An emergency stop on the side of a cart must be easy to slap, yet not be torn off by a passing rack. Design the pocket it sits in.

The button is a 22 mm panel unit with a 40 mm head. Its top stands 36 above the surface it seats on; a nut 27 across flats clamps it from behind. The pocket goes through an 82 mm square opening in the side skirt and hangs from a 3 mm frame that lies on the skirt's outer face and has a 70 mm square opening. Let the head stand 8 to 15 proud of that frame. Behind the skirt there is ample depth. It has to stand a hard blow with the palm. One per cart, 60 a year.

Setting the depth comes first. With the pocket's rim against the back of the frame, the button's seat has to lie 22 below the skirt's face for the head to stand 11 proud of the frame. A 3 mm floor makes the pocket 25 deep.

It is a square pan folded from one laser-cut blank of 3 mm S235, 76 across outside. That makes its inside 70, flush with the frame's opening, and leaves 3 mm all round in the skirt. The head has 15 mm of free space on each side, enough for fingers to pull it out again.

The walls stop 6 mm short of each corner, where the bends would otherwise run into each other. The corners stay open. A single 22.5 hole in the middle takes the button. The rim is welded to the frame, for which mild steel is the easy choice.

The part in CadQuery (millimetres):

```python
"""Stop pan."""

import cadquery as cq

SHEET_T, BEND_R = 3, 3
STOP_PAN = (76, 76, 25)
BUTTON_HOLE = 22.5


def channel(w, span, depth, t, r):
    """A folded channel on z = 0, w wide over its two walls and span long in y."""
    bend = r + t
    return (
        cq.Workplane("XZ")
        .moveTo(-w / 2, depth)
        .vLineTo(bend)
        .tangentArcPoint((bend, -bend))
        .hLineTo(w / 2 - bend)
        .tangentArcPoint((bend, bend))
        .vLineTo(depth)
        .hLine(-t)
        .vLineTo(bend)
        .tangentArcPoint((-r, -r))
        .hLineTo(-w / 2 + bend)
        .tangentArcPoint((-r, r))
        .vLineTo(depth)
        .close()
        .extrude(span / 2, both=True)
    )


def pan(w, h, depth, t=SHEET_T, r=BEND_R):
    """A folded pan on z = 0, with four walls and relieved corners."""
    bend = r + t
    across = channel(w, h - 2 * bend, depth, t, r)
    along = channel(h, w - 2 * bend, depth, t, r).rotate((0, 0, 0), (0, 0, 1), 90)
    return across.union(along)


def make_stop_pan():
    return (
        pan(*STOP_PAN)
        .faces("<Z")
        .workplane(origin=(0, 0, 0))
        .hole(BUTTON_HOLE)
    )


result = make_stop_pan()
```
